Two joints of a robot arm have an open seam between a standing and a turning link. Something must close it against dust and splashes, without adding noticeable drag.

The standing link's end face runs from a bore of 111 mm to an outside of about 116 mm. At one of the two joints both its edges are bevelled by 0.4 mm, which leaves a flat 1.7 mm wide. The turning link's face is parallel to it, 1 mm away, painted or bare aluminium, and runs from 112 mm outward. It turns up to 170° each way at 90°/s, which is about 0.09 m/s at the seam. The gap varies a little with machining and paint. The part must stay in place on the standing side and be replaceable when a link is taken off. Yearly number: 300.

The gap isn't exact, so the seal has to be soft: a flat ring of closed-cell EPDM foam, 1.5 mm thick, squeezed to 1 mm. That third of squeeze follows small errors in the gap while the pressure stays low, and closed cells don't soak up water.

Plain foam would grip the moving face and wear. The sheet therefore has a slippery polyethylene skin on the side that rubs, and adhesive on the other, which holds the ring to the standing link.

The ring uses the whole face, 111 by 116 mm, because a width of 2.5 mm is little enough for the adhesive. Where the edges are bevelled, the adhesive has only the flat 1.7 mm, and the ring stands 0.4 mm over each bevel; the squeeze helps to hold it on the flat. A lip seal of this diameter would need a groove and a ground track, for which the thin rim has no room.

It is cut by laser from sheet on its backing paper, which keeps such a narrow ring in shape until it is stuck on.

The part in CadQuery (millimetres):

```python
"""Seam seal 32."""

import cadquery as cq

SEAM_SEAL_T = 1.5  # a foam ring in each joint's seam, squeezed to 1

seam_seal = (111, 116)  # bore, outside


def make_seam_seal(bore, outside):
    """Stuck on the link that holds the drive; the next link slides on its skin."""
    return cq.Workplane("XY").circle(outside / 2).circle(bore / 2).extrude(SEAM_SEAL_T)


result = make_seam_seal(*seam_seal)
```
